Lower half of a small air-distribution box worn on the wrist. The datum is the box's centre on the joint plane, z up, y toward the fingers.

The cover's outline has corners at (±36, -21.5), (±40.5, 0), (±35, 18.5) and (0, 24), with radii of 5, 40, 8 and 60 mm. Inside its rim is a step 1.1 mm wide and 1.3 mm high. Its screw bosses end on the joint plane at x = ±16.4, y = -14.5 and 8.5; the screws are 2.2 x 6.5 mm with 4.2 mm heads, driven from below.

An air rail 8 mm across lies along x on the joint plane, with collars just inside x = ±15.6. Rubber tubes of 6.5 mm leave forward at x = ±8.2 and ±24.6, and rearward at ±24.6. The rear one at +24.6 is the supply hose, which gets tugged.

Below is a 2 mm cloth pad that must carry the box; it has a 6 mm hole under each screw for the driver. A cuff covers the pad's underside forward of a slanting edge, which runs from y = 8.5 at x = -25 to y = 11.5 at x = 25. 30,000 a year.

This is a shallow tray with many small features, so it is injection moulded in ABS, with 2 mm walls and 2 degrees of draft. It is 8.5 mm deep.

A lip 1 mm wide and 1.2 mm high enters the cover's step with 0.1 mm to spare. Screw heads must not reach the wrist, so they sit at the top of wells 6.5 mm deep, under 2 mm of plastic. That leaves 4.5 mm of screw for the cover.

Two ribs at x = ±16.4 cradle the rail, and its collars bear on them sideways. Five half-ports are 7 mm across and leave the tubes free. The supply's is 5.8 mm and pinches the 6.5 mm hose, so a tug ends at the box wall.

Four studs pass through the pad and are staked to flat heads. They stand at (0, -14), (±19, -3) and (0, 2), so even the foremost head ends at y = 5.5, clear of the cuff, and the staking tool can reach them all.

The front screws need two notches in the cuff. Its plain edge lies at y = 9 under the left one, whose head reaches y = 10.6 and whose driver hole reaches 11.5, so cloth would cover 1.6 mm of the head's way in and 2.5 mm of the hole. On the right it would cover 0.5 mm of the hole. The rail leaves no room to move these screws back, so the cuff's designer is asked for a notch 7 mm wide, centred on x = -16.4 and 16.4 and cut forward to y = 12. That is 3 mm deep on the left and 1 mm on the right, and it clears each driver hole by 0.5 mm.

The part in CadQuery (millimetres):

```python
"""Box base."""

import math
import cadquery as cq

STUD_D = 3
HEAD_D = 7
HEAD_T = 0.6
STRAP_T = 2
WRIST_Y = -3
BOX_HALF = ((36, -21.5, 5), (40.5, 0, 40), (35, 18.5, 8))  # corners as x, y, radius
BOX_APEX = (0, 24, 60)
BOX_EDGE_R = 1.3
BASE_H, BOX_WALL, BOX_DRAFT, LIP_H, LIP_W, PORT_D = 8.5, 2, 2, 1.2, 1, 7
PORT_PITCH = 16.4
HOSE_GRIP_D, BOX_STUDS = 5.8, ((0, -14), (-19, WRIST_Y), (19, WRIST_Y), (0, 2))  # the hose is pinched in its port; the base is staked to its strap
FRONT_PORTS = {name: (k - 1.5) * PORT_PITCH for k, name in enumerate(("index", "middle", "ring", "little"))}
REAR_PORTS = {"thumb": -1.5 * PORT_PITCH, "supply": 1.5 * PORT_PITCH}
RAIL_D = 8
RAIL_L = 59
SCREWS = [(x, y) for x in (-PORT_PITCH, PORT_PITCH) for y in (-14.5, 8.5)]
SCREW_D = 2.2
SCREW_HEAD = (4.2, 1.8)
SADDLE_T = 1.25


def rounded(corners):
    """A flat outline from corners x, y, radius."""
    outline = cq.Wire.makePolygon([cq.Vector(x, y, 0) for x, y, _ in corners], close=True)
    for x, y, radius in corners:
        if radius:
            corner = min(outline.Vertices(), key=lambda v: math.hypot(v.X - x, v.Y - y))
            outline = outline.fillet2D(radius, [corner])
    return outline


def stud(cloth, staked):
    """It hangs from z = 0 through cloth this thick. As moulded it is longer by what its flat head takes."""
    head = (
        cq.Workplane(origin=(0, 0, -cloth))
        .circle(HEAD_D / 2)
        .extrude(-HEAD_T)
        .faces("<Z")
        .edges()
        .fillet(0.5)
    )
    extra = 0 if staked else head.val().Volume() / (math.pi * STUD_D**2 / 4)
    part = cq.Workplane(origin=(0, 0, 0.5)).circle(STUD_D / 2 + 0.03).extrude(-0.5 - cloth - extra, taper=0.6)
    return part.union(head) if staked else part


PORTS = [(x, 22) for x in FRONT_PORTS.values()] + [(x, -22) for x in REAR_PORTS.values()]


def box_outline(inset=0.0):
    outline = rounded([*BOX_HALF, BOX_APEX, *[(-x, y, r) for x, y, r in BOX_HALF[::-1]]])
    return outline.offset2D(-inset)[0] if inset else outline


def box_body(height, inset=0.0):
    """The base's outside, down from z = 0; with an inset, the room in it."""
    return (
        cq.Workplane()
        .newObject([box_outline(inset)])
        .toPending()
        .extrude(inset - height, taper=BOX_DRAFT)
        .faces("<Z")
        .edges()
        .fillet(0.6 if inset else BOX_EDGE_R)
    )


def port_holes():
    part = cq.Workplane()
    for x, y in PORTS:
        diameter = HOSE_GRIP_D if (x, y) == PORTS[-1] else PORT_D
        part = part.union(cq.Workplane("XZ", origin=(x, y, 0)).circle(diameter / 2).extrude(7, both=True))
        part = part.union(cq.Workplane(origin=(x, y, 0)).box(diameter, 14, 2 * LIP_H + 0.4))
    return part


def saddles(height):
    """Two ribs that hold the manifold's rail."""
    spread = 2 * height * math.tan(math.radians(0.6))
    rail = cq.Workplane("YZ").circle(RAIL_D / 2 + 0.1).extrude(RAIL_L / 2, both=True)
    return (
        cq.Workplane(origin=(0, 0, -height))
        .rarray(2 * PORT_PITCH, 1, 2, 1)
        .rect(SADDLE_T - 0.15 + spread, RAIL_D + 6 + spread)
        .extrude(height, taper=0.6)
        .cut(rail)
    )


def screw_cones(radius, z):
    """A cone at each screw, from z up, as high as the room."""
    cone = cq.Solid.makeCone(radius + 0.15, radius, BASE_H - BOX_WALL)
    return cq.Workplane(origin=(0, 0, z)).pushPoints(SCREWS).eachpoint(lambda loc: cone.moved(loc))


def base_skin():
    well = SCREW_HEAD[0] / 2 + 0.25
    return box_body(BASE_H).cut(screw_cones(well, -BASE_H))


staked = True

floor, boss = BASE_H - BOX_WALL, SCREW_HEAD[0] / 2 + 1.35
skin, ports, ribs = base_skin(), port_holes(), saddles(floor + 0.1)
room = box_body(BASE_H, BOX_WALL).cut(screw_cones(boss, -floor))
lip = (
    cq.Workplane()
    .newObject([box_outline(BOX_WALL - LIP_W), box_outline(BOX_WALL)])
    .toPending()
    .extrude(LIP_H)
)
foot = stud(STRAP_T, staked).val()
screw_holes = cq.Workplane().pushPoints(SCREWS).circle(SCREW_D / 2 + 0.15).extrude(-2 * BOX_WALL)
feet = cq.Workplane(origin=(0, 0, -BASE_H)).pushPoints(BOX_STUDS).eachpoint(lambda loc: foot.moved(loc))

result = (
    skin.cut(room)
    .union(lip)
    .cut(ports)
    .union(ribs.intersect(skin))
    .cut(screw_holes)
    .union(feet)
)
```
